- Striking end of a combat robot's spinning bar, one at each end; replaceable in the pits.
- Datum: the shaft's axis; x outward along the bar, z from the bar's mid-thickness.
- The bar is 80 mm wide, with a shoulder at x = 170.5. From there a tang of 54 x 12 mm, in 450 HB steel, runs out to x = 213.
- Holes in the tang: 10.5 mm at x = 182 and 203 on the centre line; 12 mm, reamed, at x = 193, 15 mm to each side.
- The bar's plate thickness varies slightly.
- The robot's arms pass 49 mm below z = 0. Its top plate begins 280 mm from the axis.
- Speed 2,470 rpm; blows of 40 kN across the bar, from either side.
- Mass far out is welcome, since it stores energy.
- Two a year.

The tooth is a solid block of 42CrMo4, 70 mm long and 48 mm high, with its end 241 mm from the axis. It weighs 1.24 kg and pulls outward with 1.24 x 0.21 x 259² = 17.5 kN.

A pocket swallows the tang, so two 12 mm dowels work in double shear. The pull gives them 39 MPa. A blow at the outer end, 48 mm beyond them, loads each with about 67 kN, or 300 MPa. The dowels take both loads, and the screws only clamp.

The pocket is 13 mm high for a 12 mm tang. Two M10 screws pass up through 17 mm holes in the lower cheek, bear on the tang itself and draw it against the upper cheek, whatever the plate's thickness.

The sides slope to a 2 mm land at mid-height, alike on both edges, so either can strike. The tooth is milled standing, from both ends. Only the striking end is induction-hardened, to 54 HRC, which leaves the threads tough.

The part in build123d (millimetres):

```python
"""Tooth. Here x counts from its inner end, which lies 171 mm from the shaft's axis."""

from build123d import *

BAR_W = 80
BAR_T = 12
TOOTH_L, TOOTH_H, TOOTH_FLAT, TOOTH_LAND = 70, 48, 44, 2
TOOTH_SECTION = ((-TOOTH_FLAT / 2, -TOOTH_H / 2), (TOOTH_FLAT / 2, -TOOTH_H / 2), (BAR_W / 2, -TOOTH_LAND / 2), (BAR_W / 2, TOOTH_LAND / 2),
                 (TOOTH_FLAT / 2, TOOTH_H / 2), (-TOOTH_FLAT / 2, TOOTH_H / 2), (-BAR_W / 2, TOOTH_LAND / 2), (-BAR_W / 2, -TOOTH_LAND / 2))
POCKET = (65, 13, 43)
POCKET_R = 5.2
POCKET_Z = (BAR_T - POCKET[1]) / 2
TOOTH_SCREWS = ((11, 0), (32, 0))
TOOTH_PINS = ((22, -15), (22, 15))
TOOTH_PIN_SEAT = 11.98
TOOTH_HEADS, TOOTH_TAPPED, TOOTH_DRILLED, TOOTH_REAMED = 17, 44.4, 46.7, 43  # for M10 cap screws; depths from the underside


def at(origin, way, x=None):
    return Location(Plane(origin, x_dir=x, z_dir=way))


def outline(corners):
    """A face through corners (x, y), or (x, y, radius) where they are rounded."""
    with BuildSketch(mode=Mode.PRIVATE) as face:
        Polygon(*[c[:2] for c in corners], align=None)
        for x, y, *radius in corners:
            if radius:
                fillet(face.vertices().sort_by_distance((x, y, 0))[0], radius[0])
    return face.sketch


def tang_pocket():
    with BuildSketch(mode=Mode.PRIVATE) as face:
        RectangleRounded(*POCKET[:2], POCKET_R)
    return face.sketch


from_below = lambda places: [at((x, y, -TOOTH_H / 2), (0, 0, -1)) for x, y in places]
with BuildPart() as tooth:
    extrude(Plane.YZ * outline(TOOTH_SECTION), TOOTH_L)
    extrude(Plane.YZ * Pos(0, POCKET_Z) * tang_pocket(), POCKET[2], mode=Mode.SUBTRACT)
    with Locations(*from_below(TOOTH_SCREWS)):
        Hole(TOOTH_HEADS / 2, TOOTH_H / 2)
        CounterBoreHole(8.5 / 2, 10 / 2, TOOTH_TAPPED, TOOTH_DRILLED)
    with Locations(*from_below(TOOTH_PINS)):
        CounterBoreHole(11.7 / 2, TOOTH_PIN_SEAT / 2, TOOTH_REAMED, TOOTH_REAMED + 1)

result = tooth.part
```
